A prosthetic knee is slowed in its swing by rubbing between a turning block and the steel-lined cheeks beside it. This part is the rubbing layer, one on each side, 3,000 a year.

Measured from the knee axis, with x rearward and z up:

- The gap between block face and steel lining is 1.5 mm; the lining covers a radius of 17 mm.
- A bush flange, in a recess 23 mm across, stands 0.7 mm out of the block's face.
- The block has a round hole of 2.5 mm at x −10, z −10.5, and a slot 2.5 mm wide, lying along x, at x 10, z −10.5. Both are 2.5 mm deep.
- The part must stay with the block and rub only on the steel.
- Squeeze is 105 N normally and 250 N at the hardest setting, where each side brakes with 0.9 N m.
- The block, with this part on it, is slid edgewise between the linings.
- Water and fine sand reach it.

Rubbing on wet steel without grease calls for acetal, which slides well and hardly swells. Pegs and ring come out of the mould together, so nothing has to be joined.

The ring is 1.5 mm thick, to fill the gap. Its bore of 24 mm clears the flange's recess, and its outside of 34 mm stays on the lining. The flat that rubs runs from 12 to 15.8 mm radius, 332 mm², so 250 N presses with 0.75 MPa.

Two pegs, 2 mm long, sit at mid-ring. They are 2.55 mm thick, a light press in the 2.5 mm hole and slot. Being 20 mm apart, they take 0.9 N m as 45 N each, about 9 MPa of shear.

The outer rim is bevelled, 0.6 mm deep over 1.2 mm, to lead the washer between the plates. The peg tips are chamfered 0.3 mm.

CAD program (CadQuery, mm):

```python
"""Friction washer. Pegged to the upper block before that goes in; its bevelled rim leads it between the friction plates.

The origin is on the knee axis, in the block's face. Here y is up, x runs fore and aft, and z points out of the block toward the steel.
"""

import cadquery as cq

FRICTION_WASHER_T = 1.5
FRICTION_WASHER_D = 34
FRICTION_WASHER_BORE = 24
FRICTION_WASHER_LEAD = 0.6
FRICTION_PEGS, FRICTION_PEG_D, FRICTION_PEG_L, FRICTION_PEG_PRESS = [(-10, -10.5), (10, -10.5)], 2.5, 2, 0.05
RADIAL = "XZ"  # sketches of turned pieces: radius across, height up

bore, rim = FRICTION_WASHER_BORE / 2, FRICTION_WASHER_D / 2
washer = (
    cq.Workplane(RADIAL)
    .polyline([
        (bore, 0),
        (rim, 0),
        (rim, FRICTION_WASHER_T - FRICTION_WASHER_LEAD),
        (rim - 2 * FRICTION_WASHER_LEAD, FRICTION_WASHER_T),
        (bore, FRICTION_WASHER_T),
    ])
    .close()
    .revolve(360, (0, 0, 0), (0, 1, 0))
)
pegs = (
    cq.Workplane("XY")
    .pushPoints(FRICTION_PEGS)
    .circle((FRICTION_PEG_D + FRICTION_PEG_PRESS) / 2)
    .extrude(-FRICTION_PEG_L)
)
washer = washer.union(pegs).faces("<Z").edges().chamfer(0.3)

result = washer
```
